A safety switch on the outside of an ultraviolet unit lets the lamps light when the lid is shut, and it needs a cover that a finger cannot get past. The switch is 28 mm wide, 50 mm high and 12 mm deep, flat on the housing's wall; from its centre, two M3 screws pass through it 9 mm to the rear and 2 mm up, and 9 mm to the front and 16 mm down, and its 5 mm plunger, 6 mm out from the wall, stands 53 mm up when free and 43 mm when fully pressed. A loop of 2.5 mm wire on the lid, 16.5 mm wide along the wall, comes down from above to 46.5 mm, and its cross legs stay above 70 mm; 200 covers are needed a year, for a workshop at 10 to 35 °C.

Wire and finger differ in thickness, so a slot can tell them apart. Mine is 19.5 x 3.8 mm, which gives the loop 1.5 mm at each end and 0.65 mm on each face.

The slot opens at the top of a neck, 58 mm above the switch's centre, so the free plunger lies 5 mm down. A fingertip pressed on the mouth meets the neck and not the plunger. A 1 mm chamfer guides the wire in if the lid sits slightly off. The slot goes down to 43 mm, the plunger's lowest point, and the loop never touches bottom. Inside, a 6 mm bore gives the 5 mm plunger free movement; it stops at 53.5 mm, so the slot above it keeps its narrow width.

Below the neck, a 2.5 mm plate covers the switch's face and a 5 mm shoulder covers its top. The switch's own two screws hold the cover through 3.4 mm holes.

A deep slot that crosses a round bore would need a mould with cores. At 200 a year I print it in PA12 nylon, which is tough enough for knocks.

The model, in CadQuery:

```python
"""Switch shroud. Screwed over the lid switch: its plunger lies at the bottom of a narrow slot."""

import cadquery as cq

SEAM = 0.3
M3 = 3.4
SWITCH_OUT = 6
SWITCH_TRAVEL = 10
SWITCH_HOLES = [(-9, 2), (9, -16)]
SWITCH_W = 28
SWITCH_H = 50
PLUNGER_TOP = 53
SHROUD_T, SHROUD_TOP, NECK, NECK_SLOT = 2.5, 58, (24, 9), (19.5, 3.8)  # the slot takes the loop, and no finger


def rod(d, y0, y1):
    return cq.Workplane("XZ", origin=(0, y1, SWITCH_OUT)).circle(d / 2).extrude(y1 - y0)


def block(x, y, z0, z1):
    return cq.Workplane("XY", origin=(0, 0, z0)).box(x, y, z1 - z0, centered=(True, True, False))


shoulder, face = SWITCH_H / 2 + SEAM, 2 * SWITCH_OUT

slot = (
    cq.Workplane("XZ", origin=(0, SHROUD_TOP, SWITCH_OUT))
    .slot2D(*NECK_SLOT)
    .extrude(SHROUD_TOP - (PLUNGER_TOP - SWITCH_TRAVEL))
)
shroud = (
    cq.Workplane("XZ", origin=(0, SHROUD_TOP, SWITCH_OUT))
    .rect(*NECK)
    .extrude(SHROUD_TOP - shoulder)
    .edges("|Y")
    .fillet(3)
    .cut(slot)
)
mouth = shroud.faces(">Y").val().innerWires()[0]
shroud = shroud.newObject(mouth.Edges()).chamfer(1)

screw_holes = (
    cq.Workplane("XY", origin=(0, 0, face))
    .pushPoints(SWITCH_HOLES)
    .circle(M3 / 2)
    .extrude(SHROUD_T)
)
result = (
    shroud
    .union(block(SWITCH_W, 2 * shoulder, face, face + SHROUD_T))
    .union(
        block(SWITCH_W, 2 * SHROUD_T, SWITCH_OUT - NECK[1] / 2, face + SHROUD_T)
        .translate((0, shoulder + SHROUD_T, 0))
    )
    .cut(rod(6, 0, PLUNGER_TOP + 0.5))
    .cut(screw_holes)
)
```
